The lower front of our mobile robot needs a skirt that wraps both front corners, shows the corner lights and backs a safety bumper.

Origin: floor under the robot's middle, x rearward, z up. Outer faces are x = -405 and y = ±280, with 55 mm corner radii. The side panels start at x = -251.7. A floor plate, z = 164 to 172, follows the outline 1.8 mm inside it; above it a scanner looks out. Stay 30 mm off the floor.

- Two steel hangers behind the front have M4 threads at y = ±121, z = 84.
- The rubber bumper lies round the outside at z = 34 to 54. Its lead enters at y = 0, z = 45 through a grommet for an 8 mm hole.
- Behind each corner sits a translucent strip, z = 132 to 163, reaching 53 mm past the radius along both flats. It is lit from z = 144 to 156 and needs at least 3 mm of lap all round for glue.

100 a year; trolleys will hit it.

One piece round both corners gives the bumper an unbroken backing. It is 1.5 mm DC01 steel: a blank about 816 mm long, laser-cut flat, then rolled at two places.

The skirt runs from z = 35 to 172, level with the floor plate's top, so it doesn't enter the scanner's view. That plate's edge, 0.3 mm behind the sheet, backs the skirt when it is struck high up. Six 4.5 mm holes take the screws and an 8 mm hole the grommet.

Each light window runs round the corner from z = 142 to 160 and 49 mm along both flats. It shows the lit band's full height and leaves the glue 3 mm at the top and 4 mm at the ends. On each flat it also dips to z = 136, which still leaves 4 mm.

The ends at x = -252.3 stand 0.6 mm from the side panels. The rolled corners alone are too soft to hold them: 10 N outward would spring an end by about 5 mm, and a trolley that caught it would bend it. So each end has two screws, at x = -275, z = 65 and 145. A single one at z = 84 would leave the upper corner 88 mm above it. With two, no corner is more than 38 mm from a screw, and 10 N there gives about 0.2 mm: 0.06 mm in the hanger and some 0.1 mm in the sheet. I ask the floor plate's designer for these hangers, one more on each side: steel, 30 mm wide and 6 mm thick, from the plate down to z = 50, with their faces at y = ±278.5 and M4 threads behind the holes. They stand 7 mm clear of the translucent strips. Edges are broken by 0.3 mm.

The part in CadQuery (millimetres):

```python
"""Front skirt."""

import cadquery as cq

CLEAR = {2.5: 2.9, 3: 3.4, 4: 4.5, 5: 5.5, 6: 6.6, 8: 9, 10: 11}
EDGE_BREAK = 0.3  # on the cut edges of the body's panels and plates
HALF_L, HALF_W, CORNER, SKIN, JOINT_GAP = 405, 280, 55, 1.5, 0.6
SKIRT_Z = (35, 172)
SKIRT_SEAM = 252
SEAM_SCREW_X, SKIRT_SCREW_Z = 275, (65, 145)  # hold the free ends beside the side panels
END_SCREW_Y = 121
END_SCREW_Z = 84
CORNER_LIGHT = [(0, 160), (49, 160), (39, 136), (17, 136), (13, 142), (0, 142)]  # along the flat from the corner's end, and height
BUMPER_Z = (34, 54)
SMALL_GROMMET = (8, 5)  # hole, bore

seam = SKIRT_SEAM + JOINT_GAP / 2

# Sheet that follows the body's outline
part = (
    cq.Workplane("XY", origin=(0, 0, SKIRT_Z[0]))
    .moveTo(-seam, HALF_W)
    .lineTo(CORNER - HALF_L, HALF_W)
    .tangentArcPoint((-HALF_L, HALF_W - CORNER), relative=False)
    .lineTo(-HALF_L, CORNER - HALF_W)
    .tangentArcPoint((CORNER - HALF_L, -HALF_W), relative=False)
    .lineTo(-seam, -HALF_W)
    .lineTo(-seam, SKIN - HALF_W)
    .lineTo(CORNER - HALF_L, SKIN - HALF_W)
    .tangentArcPoint((SKIN - HALF_L, CORNER - HALF_W), relative=False)
    .lineTo(SKIN - HALF_L, HALF_W - CORNER)
    .tangentArcPoint((CORNER - HALF_L, HALF_W - SKIN), relative=False)
    .lineTo(-seam, HALF_W - SKIN)
    .close()
    .extrude(SKIRT_Z[1] - SKIRT_Z[0])
)

# Corner lights: one bar through both sides, and a window round each front corner
side_light = (
    cq.Workplane("XZ", origin=(CORNER - HALF_L, 0, 0))
    .polyline(CORNER_LIGHT)
    .close()
    .extrude(HALF_W + 1, both=True)
)
front_light = (
    cq.Workplane("YZ", origin=(-HALF_L - 1, CORNER - HALF_W, 0))
    .polyline([(-CORNER - 1, CORNER_LIGHT[0][1]), *CORNER_LIGHT[1:-1], (-CORNER - 1, CORNER_LIGHT[-1][1])])
    .close()
    .extrude(CORNER + 1)
)
light = side_light.union(front_light).union(front_light.mirror("XZ"))
part = part.cut(light)

# The square edges of outline and cut-outs on both faces of the sheet.
# It is too large to tumble, so its flat blank is brushed; the brushed round is drawn as a chamfer
part = (
    part.edges("(not |Z) or >X")
    .filter(lambda edge: edge.Length() > 1.1 * SKIN)
    .chamfer(EDGE_BREAK)
)

# Screw holes and the bumper's lead
seam_screws = (
    cq.Workplane("XZ")
    .pushPoints([(-SEAM_SCREW_X, z) for z in SKIRT_SCREW_Z])
    .circle(CLEAR[4] / 2)
    .extrude(HALF_W + 1, both=True)
)
front = cq.Workplane("YZ", origin=(-HALF_L - 1, 0, 0))
end_screws = (
    front.pushPoints([(side * END_SCREW_Y, END_SCREW_Z) for side in (-1, 1)])
    .circle(CLEAR[4] / 2)
    .extrude(SKIN + 2)
)
bumper_lead = (
    front.pushPoints([(0, sum(BUMPER_Z) / 2 + 1)])
    .circle(SMALL_GROMMET[0] / 2)
    .extrude(SKIN + 2)
)

result = part.cut(seam_screws).cut(end_screws).cut(bumper_lead)
```
